Mounting panel for a machine's switchgear. Datum: workshop floor and the panel's middle; sizes in mm.

- It stands on a steel floor plate at height 175, under a beam at 870. Both take two M6 screws at x ±420, 28 in front of the mounting face. The bay is 1,000 wide.
- M4 fixings:
  - rails at heights 290 and 750, x 0 and ±400;
  - ducts at 370, 645 and 845, x ±250, and at x ±445, heights 380 and 820;
  - drives and computer round height 500: two screws each for nine units, between x -400 and 355.
- Everything is fitted from the front; the back is hard to reach.
- About 20 kg of equipment. Drives need a bare, earthed metal back; one M6 earth stud at x -455, height 290.
- Dry cabinet, below 45 °C. 40 a year.

The drives want bare metal behind them that conducts and doesn't rust. Painted steel would insulate, so I use galvanised sheet and leave it uncoated.

With the back hard to reach, every fixing is a thread in the sheet itself. That sets the thickness: 3 mm gives M4 just over four turns, enough for units of 2 to 3 kg. The 34 M4 holes and the M6 for the earth stud are laser-cut in the flat and tapped, which costs less than welding in nuts.

The panel is 960 wide, so it goes into the 1,000 bay with 20 to spare at each side. It is 693 high, 2 less than the distance from floor to beam: at the full 695, a frame welded 1 mm tight would keep it out. Shims fill the gap between flange and beam at the two upper screws. Top and bottom edges are folded forward by 45 mm. The flanges stiffen the sheet and hold the 6.6 mm holes for the four fixing screws, 28 in front of the face. The lower one stands on the floor plate and carries the weight, so the screws only hold the panel in place.

CAD program (OpenSCAD, mm):

```openscad
// Gear plate. The switchgear sits on z = 0; y is the height above the floor.

$fn = 96;
eps = 0.01;

// Two points opposite each other about (x, y).
function pair(across, along, x = 0, y = 0) =
    [[x - across / 2, y - along / 2], [x + across / 2, y + along / 2]];

// Evenly spaced values about a middle.
function row(count, pitch, middle = 0) =
    [for (k = [0 : count - 1]) middle + (k - (count - 1) / 2) * pitch];

CLEARANCE = 6.6;  // M6
SKIRT = 100;
TUBE = 60;
MID_RAIL_Y = 610;
PAD_T = 12;
TABLE_Z = 950;
TABLE_T = 20;
FLOOR_T = 3;
SILL_Z = SKIRT + PAD_T + TUBE / 2;  // axes of the rails
BEARER_Z = TABLE_Z - TABLE_T - TUBE / 2;
FLOOR_Z = SILL_Z + TUBE / 2 + FLOOR_T;
GEAR_PLATE_W = 960;
GEAR_PLATE_T = 3;
GEAR_PLATE_Y = 582;
GEAR_PLATE_PLAY = 2;  // under the beam; shims fill it at the upper screws
GEAR_PLATE_TOP = BEARER_Z - TUBE / 2 - GEAR_PLATE_PLAY;
GEAR_PLATE_FLANGE = 45;
GEAR_PLATE_SCREWS = row(2, 840);
DIN_RAILS_Z = [750, 290];  // EN 60715, 35 x 7.5
DIN_SCREWS = row(3, 400);
DUCT_ROWS = [845, 645, 370];
DUCT_SCREWS = row(2, 500);
RISER_DUCT_X = 445;
RISER_DUCT_Z = 600;
RISER_DUCT_SCREWS = row(2, 440);
DRIVES_Z = 500;
COMPUTER_X = 240;
COMPUTER_SCREWS = pair(230, 0);
MOTOR_DRIVES = [  // screws, places
    [pair(68, 168), [-265, -365]],      // Press drive
    [pair(0, 156), [-125, -185]],       // Lift drive
    [pair(0, 110), row(4, 45, 15)],     // Stepper driver
];
EARTH_STUD = [-455, 290];

// A channel's outline, open at the top, with its two lower corners rounded.
module trough(left, right, bottom, top, r) {
    hull() {
        for (x = [left + r, right - r])
            translate([x, bottom + r]) circle(r);
        translate([left, bottom + r]) square([right - left, top - bottom - r]);
    }
}

// The folded sheet; bends have an inside radius of its thickness.
module sheet() {
    t = GEAR_PLATE_T;
    rotate([90, 0, 90])
        linear_extrude(GEAR_PLATE_W, center = true)
            difference() {
                trough(FLOOR_Z, GEAR_PLATE_TOP, -t, GEAR_PLATE_FLANGE, 2 * t);
                trough(FLOOR_Z + t, GEAR_PLATE_TOP - t, 0, GEAR_PLATE_FLANGE + 1, t);
            }
}

// Holes through the face of the plate.
module tap_through(points, m) {
    for (p = points)
        translate([p.x, p.y, -GEAR_PLATE_T - eps])
            cylinder(d = m, h = GEAR_PLATE_T + 2 * eps);
}

// Tapped holes of the gear plate by what they hold.
module gear_plate_screws() {
    // rails
    tap_through([for (z = DIN_RAILS_Z, x = DIN_SCREWS) [x, z]], 4);

    // ducts: the three rows, then the risers for the mains and for the control wires
    tap_through([for (z = DUCT_ROWS, x = DUCT_SCREWS) [x, z]], 4);
    tap_through([for (side = [-1, 1], z = RISER_DUCT_SCREWS)
        [side * RISER_DUCT_X, RISER_DUCT_Z + z]], 4);

    // drives
    for (drive = concat(MOTOR_DRIVES, [[COMPUTER_SCREWS, [COMPUTER_X]]]))
        tap_through([for (x = drive[1], p = drive[0]) p + [x, DRIVES_Z]], 4);
}

// Clearance holes through both flanges.
module gear_plate_fixings() {
    for (x = GEAR_PLATE_SCREWS)
        translate([x, GEAR_PLATE_TOP + eps, MID_RAIL_Y - GEAR_PLATE_Y])
            rotate([90, 0, 0])
                cylinder(d = CLEARANCE, h = GEAR_PLATE_TOP - FLOOR_Z + 2 * eps);
}

difference() {
    sheet();
    gear_plate_fixings();
    gear_plate_screws();
    tap_through([EARTH_STUD], 6);
}
```
